- Job: a point where a round sling holds a machine column while a crane sets it on its base.
- Column: up to 500 kg, with four lifting points, two on each side wall.
- Wall: 10 mm weldable steel plate, upright, with a 24.4 mm hole at each point. The lug stands out level.
- Load: two points may carry everything, 2.5 kN each. Double it for jerks, to 5 kN.
- Sling: up to 30 mm wide. It must not slip off the end.
- Indoors, painted with the column. It stays on for later moves.
- 120 a year.

The sling needs a smooth round neck and a stop at its end, so the lug is one turned piece of weldable S235. A 24 mm spigot, 10 mm long, finds the hole and fills the wall's thickness. The 32 mm neck seats on the plate around it, where the weld runs.

A 5 mm fillet weld runs round the neck's foot. A neck straight for 34 mm would leave 29 mm beside it, 1 mm too little for the 30 mm sling. So the neck is straight for 36 mm, with 31 mm clear of the weld. With 5 kN at the far end of those 36 mm, the bending moment is 5 × 36 = 180 N m. A 32 mm round has a section modulus of 3,217 mm³, so the stress is 56 MPa, well below the 215 MPa at which S235 yields in so thick a bar. The weld's 3.5 mm throat, a ring round the neck, has 2,815 mm³ and bears 64 MPa.

A cone leads from the neck to a 70 mm head, 10 mm thick. The head stands 19 mm above the neck all round and keeps the sling on. Square outer edges are broken by 1 mm to spare the sling.

CAD program (CadQuery, mm):

```python
"""Lifting lug. z starts at the wall's outer face and points straight out of it, so the lug is drawn upright but stands level."""

import cadquery as cq

PLATE = 10
LUG_D = 32
LUG_L = 42
LUG_HEAD = 70
LUG_HEAD_T = 10

lead_in = 1

# The half section as (radius, z); square outside corners get the lead-in.
points = [
    (0, -PLATE),
    (LUG_D / 2 - 4 - lead_in, -PLATE),
    (LUG_D / 2 - 4, -PLATE + lead_in),
    (LUG_D / 2 - 4, 0),
    (LUG_D / 2 - lead_in, 0),
    (LUG_D / 2, lead_in),
    (LUG_D / 2, LUG_L - 6),
    (LUG_D / 2 + 6, LUG_L),
    (LUG_HEAD / 2 - lead_in, LUG_L),
    (LUG_HEAD / 2, LUG_L + lead_in),
    (LUG_HEAD / 2, LUG_L + LUG_HEAD_T - lead_in),
    (LUG_HEAD / 2 - lead_in, LUG_L + LUG_HEAD_T),
    (0, LUG_L + LUG_HEAD_T),
]

result = cq.Workplane("XZ").polyline(points).close().revolve(360, (0, 0, 0), (0, 1, 0))
```
